Each axle of a four-wheeled robot needs a beam that carries two separate wheel shafts on one line. One part must serve front and rear; 100 are needed a year. Sizes count from the beam's middle.

- Each shaft runs in a 30 x 47 x 9 mm bearing, outer face at 100 mm, and a 20 x 42 x 12 mm bearing from 42 to 54 mm.
- A 5 mm drive plate covers each end and holds the outer bearing in, with four M5 x 16 screws on a 41 mm square.
- Front: four M6 screws from below, on 140 x 43 mm, reach 11 mm in. A shelf is screwed on top with two M4 screws 50 mm apart, reaching 8 mm in.
- Rear: the beam rocks on a pin across its middle, in two bushes 14 mm outside with 1 mm flanges, between supports 57.2 mm apart.
- Worst load: 441 N on one wheel, up to 234 mm out.

Bearing alignment matters more here than strength. The worst moment is 441 N x 234 mm = 103 N·m, which stresses a 55 mm square bar by less than 5 MPa. The section follows from the larger bearing: 55 mm leaves 4 mm of wall round the 47 mm seat. It also leaves 0.1 mm a side between the bush flanges and the rear supports.

I saw 6061 bar to 203 mm and mill it, with the ends faced to 200 mm because the drive plates seat on them. From each end a 42 mm bore runs 66 mm deep, with the 47 mm seat in its first 9 mm, so both seats of a shaft share one setting. The middle 68 mm stays solid for the 14 mm cross hole that takes the bushes.

The M5 and M6 threads are 13 mm deep and the M4 ones 10 mm, 2 mm more than their screws reach. Every beam gets all the holes, so front and rear are one part. Half-millimetre chamfers lead the outer bearings and the bushes in.

CAD program (FreeCAD, mm):

```python
"""Axle beam."""

import FreeCAD as App
import Part
from FreeCAD import Vector

SIDES = (1, -1)
PITCH = {3: 0.5, 4: 0.7, 5: 0.8, 6: 1, 8: 1.25}
LEAD = 0.5
BEAM_W, BEAM_HALF, BEAM_BORE_END = 55, 100, 34
OUTER_BEARING = (30, 47, 9)
INNER_BEARING = (20, 42, 12)
BEAM_END_SCREWS, BEAM_END_TAP = 41, 13
BEAM_FEET = (140, 43)
BEAM_FOOT_TAP = 13
SHELF_SCREWS, SHELF_TAP = 50, 10
BUSH_D = 14


def corners(width, length):
    return [(i * width / 2, j * length / 2) for i in SIDES for j in SIDES]


def tapped(places, inward, m, depth):
    """Blind tapped holes that run inward from each place, drilled three pitches deeper."""
    holes = []
    for place in places:
        thread = Part.makeCylinder(m / 2, depth, place, inward)
        drill = Part.makeCylinder((m - PITCH[m]) / 2, depth + 3 * PITCH[m], place, inward)
        holes.append(thread.fuse(drill))
    return Part.makeCompound(holes)


def circles(shape, radius):
    return [e for e in shape.Edges if isinstance(e.Curve, Part.Circle) and abs(e.Curve.Radius - radius) < 0.01]


beam = Part.makeBox(2 * BEAM_HALF, BEAM_W, BEAM_W, Vector(-BEAM_HALF, -BEAM_W / 2, -BEAM_W / 2))
for side in SIDES:
    end, inward = Vector(side * BEAM_HALF, 0, 0), Vector(-side, 0, 0)
    beam = beam.cut(Part.makeCylinder(INNER_BEARING[1] / 2, BEAM_HALF - BEAM_BORE_END, end, inward))
    beam = beam.cut(Part.makeCylinder(OUTER_BEARING[1] / 2, OUTER_BEARING[2], end, inward))
mouths = [e for e in circles(beam, OUTER_BEARING[1] / 2) if abs(abs(e.Curve.Center.x) - BEAM_HALF) < 0.01]
beam = beam.makeChamfer(LEAD, mouths)
beam = beam.cut(Part.makeCylinder(BUSH_D / 2, BEAM_W, Vector(0, -BEAM_W / 2, 0), Vector(0, 1, 0)))
beam = beam.makeChamfer(LEAD, circles(beam, BUSH_D / 2))
for s in SIDES:
    places = [Vector(s * BEAM_HALF, y, z) for y, z in corners(BEAM_END_SCREWS, BEAM_END_SCREWS)]
    beam = beam.cut(tapped(places, Vector(-s, 0, 0), 5, BEAM_END_TAP))
beam = beam.cut(tapped([Vector(x, y, -BEAM_W / 2) for x, y in corners(*BEAM_FEET)], Vector(0, 0, 1), 6, BEAM_FOOT_TAP))
beam = beam.cut(tapped([Vector(s * SHELF_SCREWS / 2, 0, BEAM_W / 2) for s in SIDES], Vector(0, 0, -1), 4, SHELF_TAP))

result = beam
Part.show(result)
```
